Front cross wall of a tow robot's frame; it carries two nose beams. Datum: floor under the robot's centre line; x sideways, z up, mm.

- Side walls: 12 thick, inner faces at x ±160, with notches 40.4 high and 12 deep fore and aft at z 250 and 390.
- Nose beams: 10 thick, x 60 to 70 on each side, z 217 to 285, each with a 40 mm tab at z 250.
- Floor plate: 10 thick, butts on behind, from z 148.
- With the castor unloaded, 39 kg hangs on the beams 455 ahead of the wall, and 24 kg 225 ahead.
- Two brake levers with 20 mm knobs pass through at x ±101, z 315, and are lifted from the front. Battery leads pass there too.
- Dirt must be swept out near the floor. A removable strip, 340 × 56 from z 148 up, covers that opening; seven M5 screws, 40 apart, at z 156.
- 60 a year, outdoors.

The beams bring 9.81 × (39 × 0.455 + 24 × 0.225) = 227 N m. Over their 68 mm height that is a couple of 3.3 kN, shared by two welds. Laser-cut S235, 12 mm thick, fills the side walls' notches and takes this easily.

Tabs 40 mm high reach 8 mm into the 12 mm side walls, which leaves a 4 mm recess outside. The beams' slots have 0.4 mm of play, enough to assemble without a jig for every joint.

The openings go where the beams are not. A mouth 260 mm wide starts at z 290, 5 mm above them, and is open to the top, so levers and leads can be laid in from above. It leaves 19 mm beside each knob. Below the beams, a 280 × 28 mm slot lets a brush through. It ends 9 mm under the strip's upper edge, so the strip covers it. The strip's seven M5 threads are tapped straight into the plate.

CAD program (build123d, mm):

```python
"""Front plate. Drawn in (x, z). Hands, leads and the brakes' levers pass through its mouth, and dirt is swept out at the slot"""

from build123d import *

SIDES = (1, -1)  # left, right
FRAME_X, FRAME_T = 160, 12
FRONT_LOW = 148
FRONT_TOP = 440
STRIP_SCREW_Z = 156
STRIP_PITCH = 40
STRIP_SCREWS = 7
SERVICE_SLOT, SERVICE_Z = (280, 28), 181
MOUTH_W, MOUTH_Z = 260, 290  # the front plate is open from here up
TAB_L, TAB_H, TAB_PLAY = 40, 8, 0.4  # the plates locate each other for welding
FRONT_TABS = (250, 390)
BEAM_TAB = 250
BEAM_X = 60
BEAM_T = 10


def holes(places, d, depth=None):
    with Locations(*places):
        Hole(d / 2, depth)


def strip_screws():
    return [(k - (STRIP_SCREWS - 1) / 2) * STRIP_PITCH for k in range(STRIP_SCREWS)]


with BuildPart() as plate:
    with BuildSketch():
        with Locations((0, (FRONT_LOW + FRONT_TOP) / 2)):
            Rectangle(2 * FRAME_X, FRONT_TOP - FRONT_LOW)
        with Locations(*[(0, z) for z in FRONT_TABS]):
            Rectangle(2 * (FRAME_X + TAB_H), TAB_L)
        with Locations(*[(side * (BEAM_X + BEAM_T / 2), BEAM_TAB) for side in SIDES]):
            Rectangle(BEAM_T + TAB_PLAY, TAB_L + TAB_PLAY, mode=Mode.SUBTRACT)
        with Locations((0, SERVICE_Z)):
            SlotOverall(*SERVICE_SLOT, mode=Mode.SUBTRACT)
        with Locations((0, FRONT_TOP)):
            RectangleRounded(MOUTH_W, 2 * (FRONT_TOP - MOUTH_Z), 15, mode=Mode.SUBTRACT)
    extrude(amount=FRAME_T)
    holes([(x, STRIP_SCREW_Z) for x in strip_screws()], 5)

result = plate.part
```
